- Part of a welder's torch head: it ties the shelf under the torch's motor to the lift's carriage.
- Datum: carriage centre, seen from the front.
- Carriage behind: M6 threads 70 left and right, 40 up and down; 6 mm dowels 70 left and right at mid-height. All sit in two upright ribs 12 wide, which alone touch the plate; the slide's cover lies 6.5 behind it.
- Shelf in front: 12 thick, its back edge 92 wide and centred 63 left. Three M5 threads 26 below the datum, at 95, 53 and 31 left.
- A home switch, 117.5 to the right and 2 behind the plate's back face, must meet an edge 50 above the datum, and go on sensing the plate for the next 31 of rise, up to the overtravel switch.
- A cable clip needs an M4 thread 114 right, 37 up.
- Load: 3 kg, 85 ahead of the plate, and 5 kg that swings out to 235 ahead.
- Spatter, fumes. 60 a year.

Screws come from both sides here, and that sets the thickness. The M6 heads are sunk 6.5 into the front. The shelf's M5 heads are sunk 6 into the back: they lie beside the carriage's ribs, but standing proud they would pass the cover with only 1.5 to spare. In 12 mm, about half the metal stays under each head.

The load is light: 9.81 × (3 × 0.085 + 5 × 0.235) = 14 N m. Over the 6 mm from the screw row to the shelf's edge, each of three M5 carries about 780 N. 6061 is ample, and it keeps the lifted weight down.

The body is 100 high and runs from 110 left, which covers the shelf's edge, to 86 right. From there only a flag 32 high goes on to 120, to trip the switch and carry the clip. Its inner corner has an 8.5 radius for the cutter. All of it is milled from plate.

The model, in CadQuery:

```python
"""Head plate.

The origin is the carriage's centre, on the plate's back face. x runs down, y to the right and z to the front.
"""

import cadquery as cq

CLEAR = {3: 3.4, 4: 4.5, 5: 5.5, 6: 6.6, 8: 9, 10: 11}
SINK_D = {4: 8, 5: 10, 6: 11, 8: 15, 10: 18}
DOWEL_SLIP = 6.02
GAUGE = 70
DECK_GRIP = 6
RIB_INNER = 40
LIFT_X = 750
HEAD_Z = 1297
PLATE_GRIP = 5.5
HEAD_T, HEAD_H, HEAD_YS, FLAG_H, FLAG_Y = 12, 100, (-110, 86), 32, 120
SWIVEL_X = 687
SWIVEL_Z = 1277
SHELF_T = 12
SHELF_SCREW_XS = (-32, 10, 32)
HEAD_CLIP_SCREW = (-37, 114)
ARM_R = 8.5


def rib_holes(x):
    return [(dx, y) for dx in (-x, x) for y in (-GAUGE, GAUGE)]


RIB_DOWELS = [(0, -GAUGE), (0, GAUGE)]
SHELF_SCREWS = [(HEAD_Z - SWIVEL_Z + SHELF_T / 2, SWIVEL_X - LIFT_X + x) for x in SHELF_SCREW_XS]

top, flag = -HEAD_H / 2, FLAG_H - HEAD_H / 2  # the flag trips the lift's home switch

result = (
    cq.Workplane("XY")
    .polyline([(top, HEAD_YS[0]), (-top, HEAD_YS[0]), (-top, HEAD_YS[1]), (flag, HEAD_YS[1]), (flag, FLAG_Y), (top, FLAG_Y)])
    .close()
    .extrude(HEAD_T)
    .edges(cq.selectors.NearestToPointSelector((flag, HEAD_YS[1], HEAD_T / 2)))
    .fillet(ARM_R)
    .faces(">Z")
    .workplane(origin=(0, 0, 0))
    .pushPoints(rib_holes(RIB_INNER))
    .cboreHole(CLEAR[6], SINK_D[6], HEAD_T - PLATE_GRIP)
    .faces(">Z")
    .workplane(origin=(0, 0, 0))
    .pushPoints(RIB_DOWELS)
    .hole(DOWEL_SLIP)
    .faces("<Z")
    .workplane(origin=(0, 0, 0))
    .pushPoints([(x, -y) for x, y in SHELF_SCREWS])  # y runs the other way on the back face
    .cboreHole(CLEAR[5], SINK_D[5], HEAD_T - DECK_GRIP)
    .faces(">Z")
    .workplane(origin=(0, 0, 0))
    .pushPoints([HEAD_CLIP_SCREW])
    .hole(4)
)
```
